We need the front cross member for the welded steel deck of a driven mixing cart. It joins two side members, closed profiles 40 mm wide and 30 high, whose outer faces are 610 apart and whose front ends are mitred at 45°, longest at the outer face. A 4 mm deck plate lies on top of all three, and the member's front face is flush with the plate's front edge. Nothing may hang lower than the side members.

Two axle brackets are welded to its underside, 160 mm either side of the middle. With the cart laden and braking hard, each pushes up with 1 kN; count on double that at a kerb. The deck gets splashed with wet putty and hosed down, so no water may stand inside. 200 a year.

The member is a short beam held by the side members, whose centre lines are 570 mm apart. Each bracket sits 125 mm inside one of them, so 1 kN gives 125 N m.

Box tube 40 x 30 x 2 in S235 has a section modulus of 2.4 cm³. That makes 52 MPa, and about 105 at a kerb, against 235. An open channel would also carry the load, but it would leave the corners open to putty.

Both ends are mitred at 45°, 610 mm long at the front face. The mitres meet the side members, so the corners close without caps. The tube's 40 mm width gives the brackets a flat landing. Two saw cuts are all the work it needs before welding and powder coating.

The part in CadQuery (millimetres):

```python
"""Deck front."""

import cadquery as cq

HALF_W = 305
TUBE, TUBE_WALL, TUBE_R = 40, 2, 3
DECK_TUBE_H = 30
height = DECK_TUBE_H
length = 2 * HALF_W
blank = length + TUBE  # overlong, trimmed by the mitres
mid = (length - TUBE) / 2  # half length along the tube's centreline

bore = (
    cq.Workplane("XY")
    .box(blank, TUBE - 2 * TUBE_WALL, height - 2 * TUBE_WALL)
    .edges("|X")
    .fillet(TUBE_R - TUBE_WALL)
)
tube = cq.Workplane("XY").box(blank, TUBE, height).edges("|X").fillet(TUBE_R).cut(bore)

# 45 degree mitres, long side at -Y
mitred = (
    cq.Workplane("XY")
    .polyline(
        [
            (-mid - TUBE, -TUBE),
            (mid + TUBE, -TUBE),
            (mid - TUBE, TUBE),
            (-mid + TUBE, TUBE),
        ]
    )
    .close()
    .extrude(height, both=True)
)

result = tube.intersect(mitred)
```
